Soft strips are turned from upright to flat in three steps. At each step a roller block guides them, and a bracket holds the block on a deck.
- The strips run along x. Datum is their centreline, and the deck's top is 82 mm below it.
- The block's rear face is at x = -10 mm. It has two M5 threads, 26 and 38 mm from the centreline.
- The block carries two rollers, 20 mm in diameter, which must turn freely. Their axes are at x = 0, 14 mm to each side of the centreline, and they end 20 mm from it, short of the threads.
- Seen looking toward -x, the threads lie straight below the centreline at the first step, 45 degrees to the left of that at the second, and level with it on the left at the third.
- The deck has M5 threads at x = -28 mm, 3 and 33 mm left of the centreline.
- Two strips, 12 mm wide and 4.8 mm thick, run edge to edge with their middles 25 mm apart, so they reach 18.7 mm from the centreline. Keep 19 mm round it clear.
- Load: 30 N in any direction.
- 75 a year, 25 for each step.

Three positions could mean three brackets. One with all three hole pairs does the job, and the batch is 75 alike instead of 25 of each.

It is an angle of 3 mm S235, laser cut and folded once. The foot points away from the block, so its two screws stay in reach. The upright is 60 mm wide and stands 1 mm behind the block's rear face. It carries six 5.5 mm holes, at 26 and 38 mm from the centreline, on lines that point down, slantwise and sideways.

The strips pass through the upright's plane, so its upper corner is cut away. The notch stays 20 mm from the centreline below it, beside it and at the slanted corner between, and is open on the other two sides. The strips can therefore be laid in without threading.

A notch at 18 mm, with its slanted corner at 17.7 mm, would be too small: the strips' edges would run 0.5 mm into the sheet at the first and third steps, and 0.8 mm at the second. At 20 mm they pass clear, and 3.25 mm of sheet is left beside the nearest holes.

Flat against the block, the upright would also touch the rollers, which reach back as far as the block does. Its front face is therefore at x = -11 mm, 1 mm clear of them. A 1 mm washer on each of the block's two screws, between block and upright, fills the gap.

At 82 mm above the deck, 30 N bends the sheet with 27 MPa and moves it 0.2 mm.

The model, in OpenSCAD:

```openscad
// Twist bracket. One bracket holds its roller pair upright, slanted or flat; the strip runs along x.

$fn = 96;
eps = 0.01;

CLEAR_5 = 5.5;
DECK_Z = -82;
TWISTS = [0, -45, -90];
GUIDE_ROLLER = [20, 40, 10];
ROLLER_BLOCK = [20, 48, 24];
TWIST_SCREWS = [6, 18];
TWIST_FEET = [[-28, -3], [-28, -33]];
TWIST_T = 3;
TWIST_GAP = 1;  // keeps the upright off the rollers; a washer on each of the block's screws fills it

face = -ROLLER_BLOCK[0] / 2 - TWIST_GAP;

function arc(centre, r, from, to, steps = 24) =
    [for (i = [0:steps]) let (a = from + (to - from) * i / steps) centre + r * [cos(a), sin(a)]];

// The folded sheet's section, with inner bend radius r
module bent(t, r) {
    centre = [face - t - r, DECK_Z + t + r];
    polygon(concat(
        [[-38, DECK_Z]],
        arc(centre, r + t, -90, 0),
        [[face, 10], [face - t, 10]],
        arc(centre, r, 0, -90),
        [[-38, DECK_Z + t]]
    ));
}

// The notch's three edges lie 20 from the strips' centreline
module notch() {
    offset(r = 4) offset(delta = -4)
        polygon([[20, 20], [20, -20], [-8.3, -20], [-20, -8.3], [-20, 20]]);
}

difference() {
    translate([0, 12, 0])
        rotate([90, 0, 0])
            linear_extrude(60)
                bent(TWIST_T, TWIST_T);

    translate([face - TWIST_T - eps, 0, 0])
        rotate([90, 0, 90])
            linear_extrude(TWIST_T + 2 * eps)
                notch();

    // Screws into the roller block, a pair for each twist
    for (twist = TWISTS, z = TWIST_SCREWS)
        rotate([twist, 0, 0])
            translate([face - TWIST_T - eps, 0, -(GUIDE_ROLLER[1] / 2 + z)])
                rotate([0, 90, 0])
                    cylinder(d = CLEAR_5, h = TWIST_T + 2 * eps);

    // Screws into the deck
    for (p = TWIST_FEET)
        translate([p[0], p[1], DECK_Z - eps])
            cylinder(d = CLEAR_5, h = TWIST_T + 2 * eps);
}
```
